A tripod leg has an 18 mm steel tube sliding in a 25 x 0.8 mm one. This part guides the inner tube at the outer tube's lower end and takes the clamp screw's push, so that the screw never touches the steel.

Datum: centre of the outer tube's lower end, z up.
- The M6 clamp screw pushes radially at z -13, with up to 350 N. The lock must hold 100 N along the leg.
- A housing round the joint has a shoulder at z 0, bored 18.8 mm. Below it, on the screw's side, is a pocket 10 mm wide, reaching 11.2 mm from the axis and down to z -26.
- On the same side, two rivet tails of 4.6 mm stand 2 mm into the outer tube, at z 6 and z 22.
- A plug on the inner tube, 23 mm across, must be stopped at z 26 when the leg is drawn out.

Outdoors, grit and dew, -10 to 40 °C. 90,000 a year.

Two jobs meet at the tube's end, guiding and clamping, so I make one moulding: a sleeve inside the outer tube with a tongue hanging into the pocket. The sleeve rests on the housing's shoulder, and its top at z 26 stops the plug.

Glass-filled nylon takes the screw's push: 350 N on a 6 mm tip is 12 MPa. The tongue is 9.5 mm wide, about 1.8 mm thick at the screw, and hollowed to the inner tube's radius so that it bears along a strip, not a line. The sleeve's bore is 18.6 mm at the bottom and opens upward, which leaves the tube free to slide.

A slot, open at the top, clears both rivet tails and needs no slide in the mould. Its floor lies 0.7 mm below the lower tail, so that tail also keeps the sleeve from riding up when the leg is loaded. A flat on the far side keeps the gate's scar off the fit.

The part in CadQuery (millimetres):

```python
"""Pressure pad."""

from math import radians, tan
import cadquery as cq

DRAFT = 1
UPPER_D, LOWER_D = 25, 18
TUBE_WALL = 0.8
LOCK_Z = -13
LOCK_RIVETS = (22, 6)
SLEEVE_L = 26
PAD_T = 1.8
PAD_W = 9.5
PAD_END = -19


def turned(*corners):
    return cq.Workplane("XZ").polyline(corners).close().revolve(360, (0, 0, 0), (0, 1, 0))


def block(z, x0, x1, width, height, taper):
    """A drafted block that starts at level z."""
    return (
        cq.Workplane("XY", origin=((x0 + x1) / 2, 0, z))
        .rect(x1 - x0, width)
        .extrude(height, taper=taper)
    )


def gate_flat(x, z, height):
    """A flat on a round piece, so that the gate's scar lies below its fit."""
    return block(z, x, x + 2, 18, height, -0.6)


def pad_bore():
    bore = LOWER_D / 2
    return turned(
        (0, SLEEVE_L),
        (bore + 0.9, SLEEVE_L),
        (bore + 0.5, SLEEVE_L - 2),
        (bore + 0.28, 0),
        (bore + 0.07, LOCK_Z + 6),
        (bore - 0.04, PAD_END),
        (0, PAD_END),
    )


def make_pressure_pad():
    """It hangs from a sleeve in the upper tube's end, which also stops the guide plug."""
    r = UPPER_D / 2 - TUBE_WALL - 0.1
    tip = r - SLEEVE_L * tan(radians(0.5))
    sleeve = turned((0, 0), (r, 0), (tip, SLEEVE_L), (0, SLEEVE_L))

    x0, x1 = -LOWER_D / 2 - PAD_T - 0.1, -6
    leg = (
        cq.Workplane("XY", origin=((x0 + x1) / 2, 0, 0))
        .placeSketch(cq.Sketch().rect(x1 - x0, PAD_W).vertices().fillet(1))
        .extrude(PAD_END, taper=0.5)
    )
    slot = block(SLEEVE_L, -r - 1, -6, 6.4, LOCK_RIVETS[1] - 3 - SLEEVE_L, DRAFT)

    return (
        sleeve.union(leg)
        .cut(pad_bore())
        .cut(slot)  # clears the rivets' tails
        .cut(gate_flat(r - 0.4, 0, SLEEVE_L))
    )


result = make_pressure_pad()
```
